An upright 8 mm drive shaft runs in two 608 bearings, pressed into a plastic pod from above and below. The part wanted stands loose between them, round the shaft, and passes an axial knock from one inner ring to the other.

The facing sides of the inner rings are 53 mm apart, and the rings are 12.5 mm outside. The pod's bore between the bearings is 13.5 mm.

Once both bearings are in, the part is shut in and cannot be reached. The shaft, with a 0.4 mm chamfer on its end, is then lowered through blind and must find its way wherever the part has come to rest. Gear thrust is only about 10 N. It turns with the shaft at up to 185 rpm. Allow for 40 pieces a year.

Finding the hole blind is the real task. With 12 mm outside, the sleeve can drift 0.75 mm off centre in the 13.5 mm bore. Its 8.2 mm bore opens by 0.7 mm a side at each end, to a radius of 4.8 mm. The shaft's chamfered tip has a radius of 3.6 mm, so it is caught up to 1.2 mm off centre. Both ends are alike, so the sleeve cannot go in upside down.

The 12 mm outside also keeps within the 12.5 mm inner rings when the shaft has centred it, so it does not rub on the bearings' shields.

I make it 52.9 mm long. The 0.1 mm of play keeps it from forcing the bearings apart, but only if the gap is a true 53 mm, and a printed pod can easily come out 0.2 mm short. So measure the gap in each pod before the upper bearing goes in, and face its sleeve 0.1 mm shorter than that.

Thrust is tiny, so drawn 6061-T6 tube will do, reamed and faced to length.

The model, in CadQuery:

```python
"""Bearing sleeve."""

import cadquery as cq

BAR_CHAMFER = 0.4  # on the outer edge of each end
RAIL_TOP = 270
B608 = (8, 22, 7, 12.5, 19)
GEAR_Z = RAIL_TOP - 14
CROSS_Z = 160
BEVEL_BACK = 28
SHIM_D = 12
SHIM_T = 1
LOWER_BEARING_Z = CROSS_Z + BEVEL_BACK + SHIM_T
SLEEVE_BORE = 8.2
SLEEVE_LEAD = 0.7
SLEEVE_PLAY = 0.1
SLEEVE_L = GEAR_Z - LOWER_BEARING_Z - 2 * B608[2] - SLEEVE_PLAY  # between the inner rings


def sleeve(length, outside, bore, lead):
    """A tube standing on z = 0, chamfered outside, with a lead-in at each end of its bore."""
    return (
        cq.Workplane("XY")
        .circle(outside / 2)
        .extrude(length)
        .edges("%CIRCLE")
        .chamfer(BAR_CHAMFER)
        .faces(">Z")
        .workplane()
        .hole(bore)
        .edges("%CIRCLE")
        .edges(cq.selectors.RadiusNthSelector(0))
        .chamfer(lead)
    )


result = sleeve(SLEEVE_L, SHIM_D, SLEEVE_BORE, SLEEVE_LEAD)
```
